Each finger of a prosthetic hand turns on a base that also holds its servo and bolts to the palm. In mm from the knuckle pivot (x rearward, z to the back of the hand), the finger's cheeks are 17.2 apart inside and turn 90 degrees on a 3 mm pin, against shimmed faces at y -6.8 and 3.5, with a gear sector of 12.5 radius beyond the second; a fixed 2 mm pin at x 4.5, z -4.5 holds a 1.5 thick link at y -1.8; the 23 x 12.2 x 29 servo lies with its shaft along x at z 0, flange face at x 21.4, screws at z 8.5 and -19.5; the bevel pinion on its shaft, of 7.5 radius, fills x 6.9 to 13.4 with its screw's head. The palm's seat is at z -23 with screws at x 14.6, y ±4.4, and the open finger's roof comes down at z 11.3, x 18, with 54 N after a knock; indoor use, 80 a year.

Gear mesh, knock and servo all meet in this small block, so it is printed solid in PETG. It stands on the face that seats the servo's flange, which keeps that face flat and leaves the link's slot without support.

At 16.6 mm wide it clears the cheeks by 0.3 mm a side. The knuckle tongue runs from y -6.5 to 3.2, which leaves 0.3 mm for a shim at each end. The link's slot splits it, so the pin bears on 7.6 mm in all, in a 3.1 mm hole. The link's own pin is pressed into both halves.

The servo slides in from one open side; the other keeps a 1.9 mm wall. Its screws enter from the rear into 1.75 mm pilots.

The top is flat at 11.1 mm and runs back to the flange. The finger's roof lands there when it is open, so the 54 N goes into the base and not into the gear teeth.

The part in FreeCAD (millimetres):

```python
"""Finger base. Knuckle tongue, servo cradle and foot"""

import math
import FreeCAD as App
import Part
from FreeCAD import Vector

X, Y, Z = Vector(1, 0, 0), Vector(0, 1, 0), Vector(0, 0, 1)
BACK_X = Vector(-1, 0, 0)
PIN, KNUCKLE_PIN = 2, 3                     # steel pins at every pivot, knurled where plastic holds them
PIN_PRESS = PIN - 0.02
KNUCKLE_RUN = KNUCKLE_PIN + 0.1
SMALL_PILOT = 1.75
LARGE_PILOT = 2.3
SERVO_WIDTH, SERVO_NEAR, SERVO_FAR = 12.2, 6, 17
SERVO_SHOULDER = 4.5
FLANGE_TOP = 7.5
FLANGE_HOLES = (-8.5, 19.5)                 # the standard's 28 mm
BEVEL_NOSE = 13.9                           # base axis to the finger servo's boss
KNUCKLE_BOSS = (3.4, -6.8)
BASE_HALF = 8.3
TONGUE_FACE = 3.2
FOOT_FRONT, FOOT_DEPTH, FOOT_SCREWS = 9.8, 23, [(14.6, -4.4), (14.6, 4.4)]
CRANK_R = 6.35
CRANK_ANGLE = 45
LINK_THICK = 1.5
LINK_Y = -1.8
SIDE_GAP = 0.3


def turned(p, angle):
    """A point (x, z) of a digit after flexing by that angle."""
    c, s = math.cos(math.radians(angle)), math.sin(math.radians(angle))
    return p[0] * c - p[1] * s, p[0] * s + p[1] * c


BASE_PIN = turned((0, -CRANK_R), CRANK_ANGLE)


def outline(*corners):
    """A polygon; a third number rounds that corner."""
    points, ends = [Vector(c[0], c[1], 0) for c in corners], []
    for k, corner in enumerate(corners):
        here, r = points[k], corner[2] if len(corner) > 2 else 0
        if not r:
            ends.append((here,))
            continue
        a = (points[k - 1] - here).normalize()
        b = (points[(k + 1) % len(points)] - here).normalize()
        half = a.getAngle(b) / 2
        ends.append((here + a * (r / math.tan(half)),
                     here + (a + b).normalize() * (r / math.sin(half) - r),
                     here + b * (r / math.tan(half))))
    edges = []
    for end, following in zip(ends, ends[1:] + ends[:1]):
        if len(end) > 1:
            edges.append(Part.Arc(*end).toShape())
        edges.append(Part.LineSegment(end[-1], following[0]).toShape())
    return Part.Face(Part.Wire(edges))


def hull(*discs):
    """Discs (x, y, r), given anticlockwise, and the tangents between them."""
    ways = [math.atan2(b[1] - a[1], b[0] - a[0]) - math.acos((a[2] - b[2]) / math.hypot(b[0] - a[0], b[1] - a[1]))
            for a, b in zip(discs, discs[1:] + discs[:1])]

    def rim(d, t):
        return Vector(d[0] + d[2] * math.cos(t), d[1] + d[2] * math.sin(t), 0)

    edges = []
    for k, d in enumerate(discs):
        sweep = (ways[k] - ways[k - 1]) % math.tau
        if d[2]:
            edges.append(Part.Arc(rim(d, ways[k - 1]), rim(d, ways[k - 1] + sweep / 2), rim(d, ways[k])).toShape())
        edges.append(Part.LineSegment(rim(d, ways[k]), rim(discs[(k + 1) % len(discs)], ways[k])).toShape())
    return Part.Face(Part.Wire(edges))


def rect(u0, u1, v0, v1, r=0, below=None):
    low = r if below is None else below
    return outline((u0, v0, low), (u1, v0, low), (u1, v1, r), (u0, v1, r))


def along_x(face, x0, x1):
    """Extrudes a face drawn in y and z."""
    face.Placement = App.Placement(Vector(x0, 0, 0), App.Rotation(Vector(1, 1, 1), 120))
    return face.extrude(X * (x1 - x0))


def along_y(face, y0, y1):
    """Extrudes a face drawn in x and z."""
    face.Placement = App.Placement(Vector(0, y0, 0), App.Rotation(X, 90))
    return face.extrude(Y * (y1 - y0))


def block(x0, x1, y0, y1, z0, z1):
    return Part.makeBox(x1 - x0, y1 - y0, z1 - z0, Vector(x0, y0, z0))


def hole(at, along, d, depth):
    return Part.makeCylinder(d / 2, depth, at, along)


def cross_hole(p, d, y0, y1):
    return hole(Vector(p[0], y0, p[1]), Y, d, y1 - y0)


FLANGE_X = BEVEL_NOSE + FLANGE_TOP
BASE_HOLES = [cross_hole((0, 0), KNUCKLE_RUN, -BASE_HALF, TONGUE_FACE),
              cross_hole(BASE_PIN, PIN_PRESS, -BASE_HALF, TONGUE_FACE)]

nose_z, half = -9, SERVO_WIDTH / 2 + 0.3
tongue = along_y(hull((0, 0, 6.5), (FOOT_FRONT, -15, 0), (14, -15, 0), (14, 11.1, 0)), -BASE_HALF, BASE_HALF)
foot = along_y(outline((FOOT_FRONT, -FOOT_DEPTH, 0.8), (FLANGE_X, -FOOT_DEPTH), (FLANGE_X, 11.1), (13, 11.1), (FOOT_FRONT, 0)),
               -BASE_HALF, BASE_HALF)
p = tongue.fuse(foot).removeSplitter()
p = p.common(along_x(rect(-BASE_HALF, BASE_HALF, -FOOT_DEPTH, 11.1, 4.2, 0.5), -7, FLANGE_X))

# room for the sector, the cheek's boss, the pinion and the link
p = p.cut(Part.makeCylinder(13, 9 - TONGUE_FACE, Vector(0, TONGUE_FACE, 0), Y))
p = p.cut(along_y(hull((0, 0, KNUCKLE_BOSS[0] + SIDE_GAP), (-8, 0, KNUCKLE_BOSS[0] + SIDE_GAP)), -9, KNUCKLE_BOSS[1] + SIDE_GAP))
p = p.cut(along_y(outline((6.4, -2.5), (7.3, -3.2), (7.3, -5.4), (11, -7.9), (13.7, -7.9),
                          (13.7, 7.9), (11, 7.9), (7.3, 5.4), (7.3, 3.2), (6.4, 2.5)), -9, 9))
p = p.cut(block(-8, 7.4, LINK_Y - LINK_THICK / 2 - 0.3, LINK_Y + LINK_THICK / 2 + 0.3, -20, 12))

# the servo slides in from the open side
shoulder = BEVEL_NOSE + SERVO_SHOULDER - 0.3
p = p.cut(along_y(outline((13, nose_z), (shoulder, nose_z), (shoulder, -SERVO_FAR - 0.3), (23, -SERVO_FAR - 0.3),
                          (23, SERVO_NEAR + 0.3), (13, SERVO_NEAR + 0.3)), -half, 9))

holes = [*BASE_HOLES,
         *(hole(Vector(FLANGE_X, 0, -u), BACK_X, SMALL_PILOT, 6.3) for u in FLANGE_HOLES),
         *(hole(Vector(x, y, -FOOT_DEPTH), Z, LARGE_PILOT, 8.5) for x, y in FOOT_SCREWS)]
for h in holes:
    p = p.cut(h)

result = p.removeSplitter()
Part.show(result)
```
